- A small dummy thruster nozzle that points straight down from a satellite display's underside.
- Mounting face: a flat aluminium deck, 4.76 mm thick, with one 3.4 mm hole on the nozzle's axis. One 2.9 × 13 mm tapping screw comes from above.
- The next nozzle's axis is 50 mm away, and the body's front edge 24 mm.
- It should read as a valve body with a flared nozzle, about 25 mm long, from a metre away and below.
- No load beyond its own weight. Indoors, painted.
- Two per display, eight a year.

With a single screw, nothing stops the piece from turning as it is tightened. I therefore make it fully round: it looks the same at any angle and needs no locating peg.

PA12 powder printing gives the flare and the hollow mouth in one step, and takes a tapping screw directly. The valve body is 20 mm across and 12 mm long. It narrows to an 8 mm throat, then flares to 18 mm at 26 mm from the deck. The mouth is hollowed from 14 mm down to 3 mm, so it looks deep from below while its rim stays 2 mm thick.

The screw passes 4.76 mm of deck and leaves 8.2 mm to bite. Its 2.3 mm pilot is 9 mm deep and ends within the thick valve body, well short of the throat.

CAD program (CadQuery, mm):

```python
"""Jet, drawn upside down: its mounting face lies on z = 0 and its mouth looks up."""

import cadquery as cq

PILOT_D, PILOT_DEEP = 2.3, 9  # for 2.9 tapping screws in PA12
JET_D = 20
JET_L = 26


def revolved(profile):
    """Revolves the (radius, z) corners about z."""
    return cq.Workplane("XZ").polyline(profile).close().revolve(360, (0, 0, 0), (0, 1, 0))


def make_jet():
    jet = revolved([(0, 0), (JET_D / 2, 0), (JET_D / 2, 12), (4, 15), (JET_D / 2 - 1, JET_L), (JET_D / 2 - 3, JET_L), (1.5, 16), (0, 16)])
    return jet.faces("<Z").workplane(origin=(0, 0, 0)).hole(PILOT_D, PILOT_DEEP)


result = make_jet()
```
